- Joins hub and rim of a small welded barrow wheel; six per wheel, 60° apart.
- Hub: steel tube, Ø19.05 mm outside, 2.4 mm wall.
- Rim: steel hoop, 203.2 mm inside diameter, 22.2 mm wide, 3.4 mm thick.
- Both are centred on one axis in a jig before the spokes go in from the side.
- Neighbouring spokes must not touch at the hub.
- One spoke may carry the full wheel load of 222 N as it passes the ground.
- The wheel stays outdoors.
- 1,800 a year.

With 1,800 to make, the spoke should be a single saw cut. It is mild steel S235 rod with square ends and no shaping to fit the curves, since the welds fill the small hollows there.

Strength leaves plenty of choice: on 7.94 mm rod, 222 N is 222/49.5 = 4.5 MPa. Room at the hub sets the upper limit. Six rods of this size leave nearly 3 mm between neighbours, while 12 mm rods would run into each other.

The length is 91.6 mm. It leaves a 0.18 mm root gap at each end, so a rod cut slightly long, or a hoop rolled slightly tight, still lets the spoke slip in sideways. The gap at the rim is taken at the rod's sides, where the hoop curves closest.

Fillet welds join both ends, and the finished wheel is powder coated as one piece.

The model, in FreeCAD:

```python
"""Spoke."""

from math import sqrt
import FreeCAD as App
import Part
from FreeCAD import Vector

INCH = 25.4
RIM_ID = 8 * INCH
HUB_D = 3 / 4 * INCH
SPOKE_D = 5 / 16 * INCH
SPOKE_GAP = 0.18                                    # root gap at each end, for the scatter of saw and hoop
SPOKE_L = sqrt(RIM_ID ** 2 - SPOKE_D ** 2) / 2 - HUB_D / 2 - 2 * SPOKE_GAP

spoke = Part.makeCylinder(SPOKE_D / 2, SPOKE_L, Vector(0, 0, 0), Vector(1, 0, 0))

result = spoke
Part.show(result)
```
